Needed: 60,000 small pinions a year for the third mesh of a steering servo.

Each sits in the crown of a hat-shaped brass wheel, which drives it, and the two turn together on a fixed, hardened 2 mm pin (h6) at about 480 rpm. The brass wheel has no bearing of its own; its toothed brim hangs 2.5 to 3.7 mm below this part's lower end, so the pinion's bore must keep it straight.

Taking the lower end as Z = 0:
- the crown lies from Z = 0 to 1.2 mm;
- the driven wheel is hardened steel, 48 teeth, module 0.3, 20 degrees, shift -0.4, on 9 mm centres, from Z = 1.7 to 3.7 mm;
- fixed faces stand at Z = -0.1 and 3.8 mm.

The reduction is 4 to 1. At stall the teeth carry 46 N. Everything is greased and sealed from water.

A reduction of 4 from 48 teeth gives 12 teeth, with a shift of +0.4 against undercut. With 1.85 mm of full tooth in mesh, 46 N gives 46 / (1.85 x 0.3 x 0.35) = 240 MPa. I take 16MnCr5, turned, hobbed and case-hardened, to match the hard wheel.

The bore runs the full 3.7 mm, nearly all the room between the fixed faces, because it alone guides the overhung brim. At 2.03 mm on a 2 mm pin, tilting about mid-bore moves the brim by 0.03 / 3.7 x 4.95 = 0.04 mm.

Only 0.53 mm of steel is left between bore and tooth roots, too little for a key or a flat. So the teeth themselves drive: over the lower 1.2 mm they are turned down to about 3.7 mm diameter and pressed into a toothed socket in the crown. A 0.15 mm lead-in at the top helps the driven wheel into mesh.

CAD program (CadQuery, mm):

```python
"""Second pinion."""

from math import acos, cos, pi, radians, sin, tan
import cadquery as cq


class Gear:
    def __init__(self, module, teeth, shift, play):
        self.module = module
        self.teeth = teeth
        self.shift = shift
        self.play = play


PRESSURE_ANGLE, PINION_PLAY = 20, 0.05
SECOND_PINION = Gear(0.3, 12, 0.4, PINION_PLAY)


def backlash(gear):
    return gear.module * gear.play


def tip_r(gear):
    return gear.module * (gear.teeth / 2 + 1 + gear.shift)


def root_r(gear):
    return tip_r(gear) - 2.25 * gear.module


def stub_r(gear):
    """A pinion's teeth are turned down to this radius where they enter their wheel."""
    return round(root_r(gear) + gear.module, 2)


BREAK = 0.1
TOOTH_LEAD = 0.15
BORE_D = 2.03
SECOND_Z = 30.3
HAT_H = 4.9
HAT_T = 1.2
GEARS_TOP_Z = 37.7
SECOND_PINION_Z = SECOND_Z + HAT_H - HAT_T
SECOND_L = GEARS_TOP_Z - SECOND_PINION_Z


def polar(r, angle):
    return (r * cos(angle), r * sin(angle))


def half_tooth(gear, r):
    """Half the angle that an involute tooth fills at radius r."""
    alpha = radians(PRESSURE_ANGLE)
    roll = acos(min(1, gear.module * gear.teeth / 2 * cos(alpha) / r))
    thickness = pi / 2 + 2 * gear.shift * tan(alpha) - backlash(gear) / gear.module
    return thickness / gear.teeth + tan(alpha) - alpha - tan(roll) + roll


def teeth(gear):
    """Involute teeth, the first on +X. They run just past the tips, which the turned blank sets."""
    root, tip = root_r(gear), tip_r(gear) + 0.02
    start = max(root, gear.module * gear.teeth / 2 * cos(radians(PRESSURE_ANGLE)))
    middle = (start + tip) / 2
    foot = half_tooth(gear, start)
    pitch = 2 * pi / gear.teeth

    outline = cq.Workplane("XY").moveTo(*polar(root, -foot))
    for i in range(gear.teeth):
        a = i * pitch
        outline = (
            outline.lineTo(*polar(start, a - foot))
            .threePointArc(polar(middle, a - half_tooth(gear, middle)), polar(tip, a - half_tooth(gear, tip)))
            .lineTo(*polar(tip, a + half_tooth(gear, tip)))
            .threePointArc(polar(middle, a + half_tooth(gear, middle)), polar(start, a + foot))
            .lineTo(*polar(root, a + foot))
            .threePointArc(polar(root, a + pitch / 2), polar(root, a + pitch - foot))
        )
    return outline.close()


def pinion_blank(gear, length, stub, stub_on_top):
    """Turned outline of a pinion: full teeth with a lead-in, and a stub of that length for the wheel."""
    bore, tip, neck = BORE_D / 2, tip_r(gear), stub_r(gear)
    points = [(bore, BREAK), (bore + BREAK, 0), (neck - 0.2, 0), (neck, 0.2), (neck, stub), (tip, stub),
              (tip, length - TOOTH_LEAD), (tip - TOOTH_LEAD, length), (bore + BREAK, length), (bore, length - BREAK)]
    return [(r, length - z) for r, z in points] if stub_on_top else points


gear = SECOND_PINION
length = SECOND_L
stub = HAT_T
stub_on_top = False

result = (
    cq.Workplane("XZ")
    .polyline(pinion_blank(gear, length, stub, stub_on_top))
    .close()
    .revolve(360, (0, 0, 0), (0, 1, 0))
    .intersect(teeth(gear).extrude(length))
)
```
